Under each tail boom of a drone sits the lower half of a slim fairing; a matching upper half closes it. From its front edge, the aluminium boom inside is 75 mm across as far as 853 mm, then 60 mm to the end at 1,715. The outside should start at 46.5 mm radius, to follow the housing ahead, and finish level with a 62 mm collar, which comes off with the tail. Rings on the boom at 8 and 1,063 mm support it.

Two M6 screws with 10.5 mm heads must be reached from below, at 1,630 and 1,690 mm. They lean 5.2° from straight down, to the left on the left boom and to the right on the right one, and one part should fit both. It carries only air loads, outdoors. Yearly need: 48.

With no load but air, weight so far aft is what counts, so I form it from ASA sheet to a 1 mm wall. Half a cone lifts straight off its tool. It tapers from 46.5 mm radius to 31.1, which is level with the collar and leaves 0.1 mm around the 60 mm tube, so the rear end needs no ring.

The edges are trimmed 0.075 mm short of the middle, which leaves a glue seam against the upper half. The rear edge is at 1,713 mm, 2 mm short of the collar, which gets no glue, as it must come off with the tail. Behind the ring at 1,063 mm, 650 mm of ASA grow about 1.4 mm more than the aluminium boom when both warm by 30 °C. A gap of 0.15 mm, as for a glue line, would close after about 3 °C, and the sleeve would press on the collar. The upper half must end at 1,713 mm too, which I ask of its designer.

For the screws the router cuts two slots, 24 mm across the boom and 17 along it. At 31 mm radius a lean of 5.2° moves a head 2.8 mm sideways. Half the head adds 5.3, so 8.1 of the 12 mm on either side is used, and the same part fits left and right.

The model, in CadQuery:

```python
"""Lower sleeve, drawn upside down: z points down from the boom's axis, y runs aft from the front edge."""

import cadquery as cq

SLEEVE_GAP = 2  # to the tail's collar: in the sun the sleeve grows more than the boom
SEAM = 0.075
SLIP = 0.1
BOX_END = 2536
BOOM_D = 60
BOOM_END = 4252
SLEEVE_Y = BOX_END + 1
SLEEVE_R = 46.5
SLEEVE_WALL = 1
NODE_SCREWS = (-85, -25)


def sleeve_radius(y, depth=0):
    last = BOOM_D / 2 + SLIP + SLEEVE_WALL
    return SLEEVE_R + (last - SLEEVE_R) * (y - SLEEVE_Y) / (BOOM_END - SLEEVE_Y) - depth


def sleeve_holes():
    return (
        cq.Workplane("XY")
        .pushPoints([(0, BOOM_END + y - SLEEVE_Y) for y in NODE_SCREWS])
        .slot2D(24, 17)
        .extrude(SLEEVE_R)
    )


def make_upper_sleeve():
    long = BOOM_END - SLEEVE_Y - SLEEVE_GAP
    below_seam = cq.Workplane("XY").rect(3 * SLEEVE_R, 3 * long).extrude(SEAM, both=True)
    return (
        cq.Workplane("XY")
        .polyline([(sleeve_radius(SLEEVE_Y + y, depth), y) for y, depth in ((0, 0), (long, 0), (long, SLEEVE_WALL), (0, SLEEVE_WALL))])
        .close()
        .revolve(180, (0, 0, 0), (0, -1, 0))
        .cut(below_seam)
    )


result = make_upper_sleeve().cut(sleeve_holes())
```
